An ion source's electrode module lifts out without a wire being undone. This part is the plug that brings current to its live plate. Depths are below that plate's underside.

- Current: 5 A continuous at up to 300 V.
- Top end: an M3 thread through the 2 mm plate, of 304 stainless, with room above for a 2.4 mm high lock nut. The part must be held while the nut is tightened.
- Bottom end: a sprung socket with four fingers, 3 mm bore and a 0.3 mm mouth chamfer, starting 13.7 mm down. Engage it by at least 4 mm; the part may arrive 0.25 mm off its axis.
- Between them: a ceramic bush with a 3.3 mm bore reaches 9.5 mm down. It is slid on from below afterwards.
- The plate may approach 1,000 °C, in vacuum with some oxygen.
- Quantity: 150 a year.

This is a plug pin that must also survive next to a very hot plate. Stainless 304 matches the plate's growth and resists hot oxygen. Its poor conductivity matters little: at 1.1 µΩ·m, 24.5 mm of 7.35 mm² rod has about 0.004 Ω, so 5 A makes 0.1 W. 

The rod is turned from bright bar. Its 3.06 mm shank spreads the 3 mm socket by 0.06 mm and enters it by 5.8 mm. A 1 mm chamfer narrows the nose to 1.06 mm, so it finds the mouth even when off its axis.

The M3 thread is 5.5 mm long, enough for plate and lock nut.

A hexagon or collar would stop the bush from sliding on. Instead, a 1.2 mm cross hole takes a pin that holds the rod against the nut's torque. It lies 9 mm from the tip, so its edges never enter the spring fingers.

The part in CadQuery (millimetres):

```python
"""Anode rod, thread up. z = 0 is the tip of the nose, 19.5 mm below the plate's underside."""

import cadquery as cq

LEAD_IN = 0.5
PIN_D = 3.06
PIN_NOSE = 1
ANODE_ROD_L = 24.5
ANODE_ROD_THREAD = 5.5
TOMMY_D, TOMMY_H = 1.2, 9  # a pin through the rod holds it against its lock nut

rod = (
    cq.Workplane("XY")
    .circle(PIN_D / 2)
    .extrude(ANODE_ROD_L - ANODE_ROD_THREAD)
    .faces(">Z")
    .workplane()
    .circle(3 / 2)
    .extrude(ANODE_ROD_THREAD)
    .faces("<Z")
    .edges()
    .chamfer(PIN_NOSE)
    .faces(">Z")
    .edges()
    .chamfer(LEAD_IN)
)
tommy_hole = (
    cq.Workplane("XZ", origin=(0, 0, TOMMY_H))
    .circle(TOMMY_D / 2)
    .extrude(PIN_D, both=True)
)

result = rod.cut(tommy_hole)
```
